We need a cover for the wrist motor of a five-axis waterjet head, 200 a year. It stands on the flat face of the arm over a 0.5 mm gasket and keeps out wet garnet mist (IP65).

Distances are from the wrist axis, heights from the arm's face.
- The face is 80 mm wide and ends at 130.8. Its opening runs from 29 to 118 and is at most 66.4 mm wide.
- The motor is 40 mm square, centred at 75, and 93.8 high. It slides 1.5 mm each way. Its plugs reach 105, and their leads need room to bend.
- Fittings on the axis reach out 16.5 mm.
- A stay for the water swivel is screwed to the cover's side at 25, by two M4 screws 14 mm apart at height 96.5. It brings an estimated 4 N m about the wrist axis.
- The arm swings under the machine's slide: distance plus height must stay below 234 mm everywhere.

Two things set the shape: a tall motor inside, and a slide that the outer top corner must pass under. The cover is milled from solid 6061-T6, as 200 a year pay for no casting pattern.

- **Room:** the cavity is 92 x 74 mm and 95 mm deep, which leaves 1.7 mm over the motor. Walls are 3 mm. Its 21 mm corners let a stout cutter reach the bottom.
- **Slide:** the top corner lies at 123 + 103 = 226 mm, about 6 mm clear of the slide.
- **Flange:** 113.5 x 80 x 14.5 mm. The body's corners have a 24 mm radius, which frees the flange's corners for four M5 screws. Square corners would stand in the way of the heads.
- **Stay:** 4 N m over 14 mm puts about 290 N on a screw. The roof is 7.5 mm thick, and a ledge makes it 12.5 mm behind these threads. Without the ledge the holes would break into the cavity and let water in.

CAD program (FreeCAD, mm):

```python
"""The cover of the wrist motor; the wrist is the A axis.

X counts from the wrist axis, and Z from the cover's underside, which lies on the gasket 0.5 mm above the arm's face.
Names in _S are distances along the wrist axis from the jet's cutting point, which lies 210 mm below that face.
"""

import math

import FreeCAD as App
import Part
from FreeCAD import Vector

PITCH = {3: 0.5, 4: 0.7, 5: 0.8, 6: 1, 8: 1.25}
TAP_DRILL = {3: 2.5, 4: 3.3, 5: 4.2, 6: 5, 8: 6.8}
TAP_DEPTH, RUN_OUT = {3: 10, 4: 11.5, 5: 13, 6: 15, 8: 18}, 3  # blind threads, and the pitches that the drill goes deeper
DRILL_POINT = math.tan(math.radians(31)) / 2  # length of a 118 degree point, in diameters
CLEAR = {3: 3.4, 4: 4.5, 5: 5.5, 6: 6.6}
GASKET = 0.5
ROUND = 1
FLANGE_BLEND = 2.3
ARM_T = 48
ARM_W = 80
LEG_S = 162
LEG_TOP_S = LEG_S + ARM_T
A_FLANGE_N, A_FLANGE_H = (17, 130.5), 14.5
A_COVER_N, A_COVER_L, A_COVER_H, A_COVER_R = 74, 98, 102.5, 24
A_COVER_WALL, A_COVER_DEPTH, A_COVER_LEDGE = 3, 95, (16, 5)  # the ledge under its roof keeps the torque stay's threads blind
A_COVER_S = LEG_TOP_S + GASKET
A_COVER_SCREWS = [(A_COVER_N + i * 50, j * 35) for i in (-1, 1) for j in (-1, 1)]
TORQUE_N, TORQUE_S = A_COVER_N - A_COVER_L / 2, 306.5  # the stay between the wrist swivel and the A cover
TORQUE_FOOT_Y = 7


def tapped(place, direction, m):
    """A tapped hole over the deeper one of its drill."""
    depth, drill = TAP_DEPTH[m], TAP_DRILL[m]
    end = depth + RUN_OUT * PITCH[m]
    return [
        Part.makeCylinder(m / 2, depth, place, direction),
        Part.makeCylinder(drill / 2, end, place, direction),
        Part.makeCone(drill / 2, 0, DRILL_POINT * drill, place + direction * end, direction),
    ]


def a_cover_block(height, inset=0):
    length, width = A_COVER_L - 2 * inset, ARM_W - 2 * inset
    block = Part.makeBox(length, width, height, Vector(A_COVER_N - length / 2, -width / 2, 0))
    corners = [e for e in block.Edges if e.BoundBox.ZLength > height / 2]
    return block.makeFillet(A_COVER_R - inset, corners)


def a_motor_room():
    """The top of the A cover's inside, beside its ledge."""
    room = a_cover_block(A_COVER_DEPTH, A_COVER_WALL)
    return room.common(room.translated(Vector(A_COVER_LEDGE[0], 0, 0)))


def foot_screws(n, s):
    """Where the torque stay is screwed to the A cover."""
    return [Vector(n, j * TORQUE_FOOT_Y, s) for j in (-1, 1)]


cover = a_cover_block(A_COVER_H)
top_edges = [e for e in cover.Edges if e.CenterOfMass.z > A_COVER_H - 0.01]
cover = cover.makeFillet(ROUND, top_edges)

# the blend runs out over the flange's sides
flange = Part.makeBox(2 * A_COVER_L, 2 * ARM_W, A_FLANGE_H, Vector(A_COVER_N - A_COVER_L, -ARM_W, 0))
cover = cover.fuse(flange).removeSplitter()
foot_edges = [e for e in cover.Edges if abs(e.CenterOfMass.z - A_FLANGE_H) < 0.01 and e.Length < A_COVER_L]
cover = cover.makeFillet(FLANGE_BLEND, foot_edges)
cover = cover.common(Part.makeBox(A_FLANGE_N[1] - A_FLANGE_N[0], ARM_W, A_COVER_H, Vector(A_FLANGE_N[0], -ARM_W / 2, 0)))
cover = cover.removeSplitter()

cover = cover.cut(a_cover_block(A_COVER_DEPTH - A_COVER_LEDGE[1], A_COVER_WALL))
cover = cover.cut(a_motor_room()).removeSplitter()

for x, y in A_COVER_SCREWS:
    cover = cover.cut(Part.makeCylinder(CLEAR[5] / 2, A_FLANGE_H, Vector(x, y, 0)))
for place in foot_screws(TORQUE_N, TORQUE_S - A_COVER_S):
    for tool in tapped(place, Vector(1, 0, 0), 4):
        cover = cover.cut(tool)

result = cover.removeSplitter()
Part.show(result)
```
